- Closes a buffer tank that runs at 200 V, and carries the two contacts that feed it.
- Datum: the tank's rim, at its centre; front at -y.
- Tank rim, outside: 134 long, 44 to the front, 42 to the back, bowing to 45.5. The front has a recess 86 wide that comes back to y = -33.5. Walls fall inward at 1°.
- Contacts: two soft boots at x = ±53, y = 0, each seated 17.5 above the rim. The red one, at +x, is positive; the black one, at -x, is negative. A boot has a 10 mm body with 11 mm barbs that snap behind a wall 2.5 thick, and a 15.5 mm flange above.
- A handle, 84 x 6.5, stands up through the middle to 10.5 above the rim. It belongs to the core, which stands loose in the tank and carries the pins that the contacts grip.
- The contacts part after 13.5 of lift; the tank must stay covered until then.
- It must seat one way round only and show which pole is which.
- Pull 12 N; splashes of salt buffer.
- 5,000 a year.

The skirt decides the safety of this part. It hangs 15 mm below the rim, so with the core held down, 1.5 mm still laps when the contacts part. It clears the rim by 0.5 mm, or by 2 mm and more in the recess, and flares by 1° for the mould.

Only a hand on the handle holds the core down. The contacts grip it with about 11 N, and with its glass and buffer it weighs under 6 N, so a lid pulled up alone brings the core with it, and the skirt leaves the rim while the contacts are still live. So the top carries two lines in front of the slot, in letters 4 mm high and raised 0.5 mm, as they have no colour of their own to stand out by: "POWER OFF FIRST" and "HOLD HANDLE DOWN, LIFT LID". They only warn: whoever ignores both lines can still bare live buffer.

Its front steps back into the tank's recess. Turned round, the step's sides land on the tank's back wall and the lid can't go down.

Two towers, 17 mm across and 14.5 mm above the 3 mm top, lift the boots to their height. Their walls and roofs are 2.5 mm, which suits the snap, and they are hollow, so the mould's core rises into them and leaves no thick lump.

The handle passes through a slot of 86 x 11 mm, with a little over 2 mm free on each side, too narrow for a finger. Raised plus and minus signs in rings, 0.3 mm high, stand behind the towers. PC, injection moulded, takes the splashes and the 12 N pull.

The model, in FreeCAD:

```python
"""Lid."""

import math

import FreeCAD as App
import Part
from FreeCAD import Vector

DRAFT = 1
BOW = 3.5
LID_X, LID_FRONT, LID_BACK, LID_R = 70, 47, 45, 7
LID_RECESS_X, LID_RECESS_Y = 37.5, 38
LID_H, LID_TOP, LID_WALL = 18, 3, 2.5
SLOT_L, SLOT_W = 86, 11
TOWER_D, TOWER_H = 17, 14.5
MARK_X, MARK_Y, MARK_D, MARK_W, MARK_H = 49, 30, 8, 0.8, 0.3  # a raised polarity ring behind each tower
PIN_X = 53
BOOT_D = 10
WARNING = {"POWER OFF FIRST": -17, "HOLD HANDLE DOWN, LIFT LID": -25}  # the y of each line's middle, in front of the slot
LETTER_H, STROKE_W, RELIEF = 4, 0.6, 0.5
GRID = (LETTER_H - STROKE_W) / 4
STROKES = {  # each from x, y to x, y on the grid; a letter reaches from 0 to 2 across and from 1 to 5 up
    " ": "",
    ",": "0011",
    "A": "0104 0415 1524 2421 0222",
    "D": "0105 0515 1524 2422 2211 1101",
    "E": "0105 0525 0313 0121",
    "F": "0105 0525 0313",
    "H": "0105 2125 0323",
    "I": "1115",
    "L": "0105 0121",
    "N": "0105 2125 0521",
    "O": "0105 0525 2521 2101",
    "P": "0105 0525 2523 2303",
    "R": "0105 0525 2523 2303 0321",
    "S": "2505 0503 0323 2321 2101",
    "T": "0525 1115",
    "W": "0105 2125 0113 1321",
}


def rise(length, angle):
    return length * math.tan(math.radians(angle))


def outline(arcs, z, grow=0.0):
    """A closed wire of (x, y, radius, from, to) arcs joined by lines, grown outwards; clockwise arcs are hollow."""
    curves = []
    for x, y, radius, start, end in arcs:
        radius += grow if end > start else -grow
        angles = [math.radians(a) for a in (start, (start + end) / 2, end)]
        curves.append([Vector(x + radius * math.cos(a), y + radius * math.sin(a), z) for a in angles])
    edges = []
    for points, following in zip(curves, curves[1:] + curves[:1]):
        edges.append(Part.Arc(*points).toShape())
        if points[2].distanceToPoint(following[0]) > 1e-6:
            edges.append(Part.LineSegment(points[2], following[0]).toShape())
    return Part.Wire(edges)


def tapered(arcs, z, height):
    """A solid on the outline at z that widens by the draft over its height."""
    return Part.makeLoft([outline(arcs, z), outline(arcs, z + height, rise(abs(height), DRAFT))], True, True)


def lid_body(inset=0.0, top=0.0):
    """The lid as a solid, inset from its outside; z = 0 lies on the tank's rim."""
    x, front, back = LID_X - inset, inset - LID_FRONT, LID_BACK - inset
    recess_x, recess_y = LID_RECESS_X + inset, inset - LID_RECESS_Y
    r, recess_r = LID_R - inset, 1.5 + inset
    # the bowed back, and the corners that run into it
    bow_r = (x**2 + BOW**2) / (2 * BOW)
    bow_y = back + BOW - bow_r
    corner_y = bow_y + math.sqrt((bow_r - r) ** 2 - (x - r) ** 2)
    angle = math.degrees(math.atan2(corner_y - bow_y, x - r))
    arcs = [
        (r - x, front + r, r, 180, 270),
        (-recess_x - r, front + r, r, 270, 360),
        (recess_r - recess_x, recess_y - recess_r, recess_r, 180, 90),
        (recess_x - recess_r, recess_y - recess_r, recess_r, 90, 0),
        (recess_x + r, front + r, r, 180, 270),
        (x - r, front + r, r, 270, 360),
        (x - r, corner_y, r, 0, angle),
        (0, bow_y, bow_r, angle, 180 - angle),
        (r - x, corner_y, r, 180 - angle, 180),
    ]
    body = tapered(arcs, top, LID_TOP - LID_H - top)
    top_face = max(body.Faces, key=lambda f: f.CenterOfMass.z)
    return body.makeFillet(0.4 if inset else 1.2, top_face.Edges)


def stroke(start, end):
    """A raised stroke of a letter, drawn with an eight-sided pen."""
    reach = STROKE_W / 2 / math.cos(math.radians(22.5))
    points = []
    for k in range(8):
        angle = math.radians(22.5 + 45 * k)
        corner = Vector(reach * math.cos(angle), reach * math.sin(angle), 0)
        points.append(corner + (end if corner.dot(end - start) > 0 else start))
    return Part.Face(Part.makePolygon(points + points[:1])).extrude(Vector(0, 0, RELIEF))


r, top = TOWER_D / 2, LID_TOP + TOWER_H
lid = lid_body(0, LID_TOP).cut(lid_body(LID_WALL))
for x in (PIN_X, -PIN_X):
    lid = lid.fuse(Part.makeCone(r + rise(TOWER_H, DRAFT), r, TOWER_H, Vector(x, 0, LID_TOP)))
rims = [e for e in lid.Edges if isinstance(e.Curve, Part.Circle) and r - 0.01 < e.Curve.Radius < r + 0.5 and e.isClosed()]
lid = lid.makeFillet(1, rims)
for x in (PIN_X, -PIN_X):
    lid = lid.cut(Part.makeCone(r - LID_WALL + rise(top, DRAFT), r - LID_WALL, top - LID_WALL, Vector(x, 0, 0)))
    lid = lid.cut(Part.makeCylinder(BOOT_D / 2, top, Vector(x, 0, 0)))

slot_x, slot_y = SLOT_L / 2 - 1, SLOT_W / 2 - 1
slot = [
    (-slot_x, -slot_y, 1, 180, 270),
    (slot_x, -slot_y, 1, 270, 360),
    (slot_x, slot_y, 1, 0, 90),
    (-slot_x, slot_y, 1, 90, 180),
]
lid = lid.cut(tapered(slot, 0, LID_TOP))

marks = []
for x, y in ((MARK_X, MARK_Y), (-MARK_X, -MARK_Y + 2 * MARK_Y)):
    centre = Vector(x, y, LID_TOP)
    ring = Part.makeCylinder(MARK_D / 2, MARK_H, centre)
    marks.append(ring.cut(Part.makeCylinder(MARK_D / 2 - MARK_W, MARK_H, centre)))
    sign = Part.makeBox(MARK_D / 2, MARK_W, MARK_H, centre - Vector(MARK_D / 4, MARK_W / 2, 0))
    if x > 0:
        upright = Part.makeBox(MARK_W, MARK_D / 2, MARK_H, centre - Vector(MARK_W / 2, MARK_D / 4, 0))
        sign = sign.fuse(upright).removeSplitter()
    marks.append(sign)
strokes = []
for text, middle in WARNING.items():
    for k, letter in enumerate(text):
        left = 4 * k + 1 - 2 * len(text)  # a letter takes 4 of the grid, with its gap
        for digits in STROKES[letter].split():
            x1, y1, x2, y2 = [int(d) for d in digits]
            start = Vector((left + x1) * GRID, middle + (y1 - 3) * GRID, LID_TOP)
            end = Vector((left + x2) * GRID, middle + (y2 - 3) * GRID, LID_TOP)
            strokes.append(stroke(start, end))
letters = strokes[0].fuse(strokes[1:]).removeSplitter()
lid = lid.fuse(marks + letters.Solids)

result = lid
Part.show(result)
```
